Something has to scrape dirt from a hardened ball groove before the balls and an oily felt reach it. That is this part's whole job; it rides at the end of a carriage moving at 250 mm/s.

It sits in a pocket 4 mm wide and 4.1 mm deep, outside a soft felt 3 mm thick, and a flat plate closes the pocket. Measured across the travel from the carriage's middle, the pocket's back is at 8 mm. The groove is made for 4 mm balls with their centres at 21 mm, and has a radius of 2.1 mm, so the balls' backs are at 23 mm. It is a pointed arch, and along its root runs a relief 1.5 mm wide, down to 24.4 mm, which no ball touches. The part has to keep touching both flanks as it wears. It meets oil and grease all its life. Each module has four, 6,000 a year in all.

Oil rules out natural rubber, so it is nitrile, cut from 1.5 mm sheet on a steel-rule die. A flat outline is enough, because pocket and plate hold it on every other side. With the 3 mm felt the stack is 4.5 mm in a 4.1 mm pocket, and the plate squeezes it tight.

The strip is 4 mm wide, to fill the pocket. Its nose has corners of 1.9 mm radius, slightly smaller than the groove's 2.1 mm, so it enters the groove and bears on both flanks.

From the pocket's back to the balls' backs is 15 mm; the wiper is 16.5 mm long. The extra 1.5 mm, a tenth, is squeezed in at assembly and pushes the nose out again as it wears. The outline is symmetric, so it cannot be fitted wrong way up.

The part in CadQuery (millimetres):

```python
"""Wiper, of one outline with the felt beside it. x = 0 is its heel, at free size 7.3 from the carriage's middle; x runs toward the groove, z along the travel."""

import cadquery as cq

BALL_D = 4  # picked in steps of 0.002 for a preload of 0.002 across each pair of flanks
BALL_Y = 21
WIPER_T = 1.5
FELT_Y = 8
FELT_W = 4
FELT_TIP = 1.9
FELT_HEEL = FELT_Y - 0.7  # at their free size they reach into the pocket's back and into the raceway: 10 % of squeeze
FELT_POINT = BALL_Y + BALL_D / 2 + 0.8 - FELT_HEEL

result = (
    cq.Workplane("XY")
    .box(FELT_POINT, FELT_W, WIPER_T, centered=(False, True, False))
    .edges("|Z and >X")
    .fillet(FELT_TIP)
)
```
